- Upper jaw of the clamp that holds four quadcopter arms. The arms are 14.5 mm wide and lie under it at 45°.
- From the frame centre (x right, y forward, mm), M3 arm screws come up at (±15.25, ±15.25) and (±23.7, ±23.7).
- Each screw ends in a steel press nut on top: hexagon flange 5.5 across flats, knurl 4.3 over its crests and 3.9 at its roots, shank 2.5 long.
- Preload is 2,000 N a screw. A hard landing, 50 N at a motor 210 out, adds up to 785 N of lever force at a screw.
- Standoffs 5.6 in diameter stand on it at (±12.75, 53) and (±12.75, −54.5), with M3 screws through from below.
- Wires need a gap at least 14 wide between the standoffs, front and rear.
- Arms are changed often, from below. Outdoor use; 5,000 a year.

The nut shanks are 2.5 mm long, so 3 mm sheet holds them without anything showing below to foul the arms. I use 7075-T6, drilled and profiled on the mill, then anodised against corrosion outdoors.

- The screws pull the nut flanges down onto the plate, so the knurls need only stop the nuts turning or dropping out. Under a flange, preload and landing make 2,785 N, which on 12.3 mm² is about 226 MPa, well below a yield of about 500 MPa.
- Nut holes are reamed to 4.2 mm and keep sharp edges, so the 4.3 mm crests bite.
- A lobe of 7.25 mm radius round each outer screw covers the arm's full width and leaves 5 mm of metal round the nut hole.
- Each end is a fork. Its prongs are 9.5 mm wide, enough for the standoffs, and the 16 mm between them passes the wires and saves mass.

The model, in CadQuery:

```python
"""Middle plate. The upper jaw of the arm clamp, which carries the eight press nuts."""

from math import sqrt
import cadquery as cq

PLATE_T = 3
SCREW_HOLE_D = 3.2
NUT_HOLE_D = 4.2  # reamed H7
POST_X = 12.75
FRONT_Y = 53
REAR_Y = -54.5
STACK_PITCH = 30.5
ARM_W = 14.5
INNER_SCREW_R = STACK_PITCH / sqrt(2)
OUTER_SCREW_R = INNER_SCREW_R + 12
BODY_X = 17.5
LOBE_R = ARM_W / 2
LOBE_Y = OUTER_SCREW_R / sqrt(2) + LOBE_R
LOBE_ROOT_R = 4
ARM_EDGE = ARM_W / sqrt(2)  # where an arm's edge crosses x or y
WAIST_R = (BODY_X - ARM_EDGE) / (sqrt(2) - 1)
PRONG_R = BODY_X - POST_X
FORK_X = POST_X - PRONG_R
FORK = [(0, 21.2, 5), (6.4, 24.6, 4), (FORK_X, 35, 20)]  # outlines are lists of corners: (x, y, radius)


def pairs(*points):
    """Each point on the right side and on the left."""
    return [(side * x, y) for x, y in points for side in (1, -1)]


def square(pitch, y=0):
    """The four holes of a square pattern on the centre line."""
    return pairs((pitch / 2, y + pitch / 2), (pitch / 2, y - pitch / 2))


MIDDLE_POSTS = pairs((POST_X, FRONT_Y), (POST_X, REAR_Y))
ARM_SCREWS = square(STACK_PITCH) + square(OUTER_SCREW_R * sqrt(2))
LOBE = [(BODY_X, LOBE_Y, LOBE_ROOT_R), (LOBE_Y + ARM_EDGE, LOBE_Y, LOBE_R)]


def rearward(corners):
    """The same corners behind the middle, still listed the same way round."""
    return [(x, -y, r) for x, y, r in reversed(corners)]


CLAMP = LOBE + [(ARM_EDGE, 0, WAIST_R)] + rearward(LOBE)


def both_sides(corners):
    """A whole outline from its right half."""
    return corners + [(-x, y, r) for x, y, r in reversed(corners) if x]


def rounded(corners):
    """A polygonal plate with a radius of its own at each corner."""
    points = [(x, y) for x, y, _ in corners]
    body = cq.Workplane("XY").polyline(points).close().extrude(PLATE_T)
    for x, y, radius in corners:
        if radius:
            corner = cq.selectors.NearestToPointSelector((x, y, PLATE_T / 2))
            body = body.edges("|Z").edges(corner).fillet(radius)
    return body


def forked_plate():
    """Four lobes over the arm roots and a two-pronged fork at each end."""
    front = FORK + [(FORK_X, FRONT_Y, 0), (BODY_X, FRONT_Y, 0)]
    rear = [(BODY_X, REAR_Y, 0), (FORK_X, REAR_Y, 0)] + rearward(FORK)
    body = rounded(both_sides(front + CLAMP + rear))
    prongs = cq.Workplane("XY").pushPoints(MIDDLE_POSTS).circle(PRONG_R).extrude(PLATE_T)
    return body.union(prongs)


plate = (
    forked_plate()
    .faces(">Z")
    .workplane(origin=(0, 0, PLATE_T))
    .pushPoints(ARM_SCREWS)
    .hole(NUT_HOLE_D)
    .pushPoints(MIDDLE_POSTS)
    .hole(SCREW_HOLE_D)
)

result = plate
```
